A two-pole DC breaker must raise more than 600 V across its arcs, and does so by cutting them into 24 short gaps in series with 11 of these parts in each pole, stacked at a 2 mm pitch. Each is held between two insulating cheeks, 12.6 mm apart and 1 mm thick, by through slots 4.5 x 0.94 mm centred at X 0, and its body has room from X -4.35 to 4.35. The arc, of up to 10 kA and either polarity, arrives from -X between ceramic walls that stand 7.1 mm apart and end at X -4.65, driven by magnets that end at X -5.75, and must be taken over while still in their field; yearly need, 6.6 million.

Each gap has to take 600 / 24 = 25 V, and an arc between steel plates gives about 30 V. Steel also attracts the arc, which copper would not. At 6.6 million a year the part must be one stroke of a press, so it is a flat blank of 1 mm mild steel, nickel-plated against rust. That thickness leaves 1 mm gaps at the 2 mm pitch.

- **Legs:** they reach forward to X -13.75, which is 8 mm in between the magnets. They are 6.8 mm wide over both, 0.15 mm clear of each ceramic wall.
- **Notch:** a round-bottomed V 3.6 mm deep parts the legs. Steel on both sides draws the arc towards its closed end.
- **Body:** behind the walls the plate widens to the full 12.6 mm between the cheeks.
- **Tabs:** 1 mm steel in a 0.94 mm slot grips without glue. The tabs end flush with the cheeks' outer faces.

The outline is symmetrical, so either face may lie upwards.

The part in build123d (millimetres):

```python
"""Splitter."""

from contextlib import contextmanager
from math import cos, radians, sin
from build123d import *

def turned(point, angle, origin=(0, 0)):
    """A corner turned about zero and then moved to origin."""
    x, y, *radius = point
    c, s = cos(radians(angle)), sin(radians(angle))
    return (origin[0] + x * c - y * s, origin[1] + x * s + y * c, *radius)


CHUTE_X = 17.75
CHUTE_L = 8.5
CHUTE_HALF = 6.3
FIBRE_T = 1
SPLITTER_T = 1
TAB = 4.5
LEG_END, LEG_HALF, NOTCH = 4 - CHUTE_X, 3.4, 4.5
SPLITTER_HALF = [(LEG_END, -1.9, 0.5), (LEG_END, -LEG_HALF, 0.5), (-CHUTE_L / 2, -LEG_HALF, 0.5), (-CHUTE_L / 2, -CHUTE_HALF, 0.5),
                 (-TAB / 2, -CHUTE_HALF), (-TAB / 2, -CHUTE_HALF - FIBRE_T, 0.3), (TAB / 2, -CHUTE_HALF - FIBRE_T, 0.3),
                 (TAB / 2, -CHUTE_HALF), (CHUTE_L / 2, -CHUTE_HALF, 0.5)]
SPLITTER = [(LEG_END + NOTCH, 0, 0.6), *SPLITTER_HALF, *[(x, -y, *r) for x, y, *r in reversed(SPLITTER_HALF)]]


@contextmanager
def prism(start, end, draft=0, mode=Mode.ADD):
    """Extrudes what is sketched inside the block from Z = start to Z = end, narrowing by draft."""
    with BuildSketch(mode=Mode.PRIVATE) as sketch:
        yield
    root = Plane((0, 0, start), z_dir=(0, 0, end - start))
    solids = extrude(Pos(Z=start) * sketch.sketch, abs(end - start), dir=root.z_dir, mode=Mode.PRIVATE).solids()
    if draft:
        solids = [solid.draft(solid.faces().filter_by(Plane.XY, reverse=True), root, draft) for solid in solids]
    add(solids, mode=mode)


def outline(corners, angle=0, origin=(0, 0)):
    corners = [turned(corner, angle, origin) for corner in corners]
    with BuildSketch(mode=Mode.PRIVATE) as shape:
        Polygon([corner[:2] for corner in corners], align=None)
        for x, y, radius in (corner for corner in corners if len(corner) == 3):
            fillet(shape.vertices().sort_by_distance((x, y, 0))[0], radius)
    face = shape.face()
    add(face if face.normal_at().Z > 0 else -face)


with BuildPart() as splitter:
    with prism(-SPLITTER_T / 2, SPLITTER_T / 2):
        outline(SPLITTER)

result = splitter.part
```
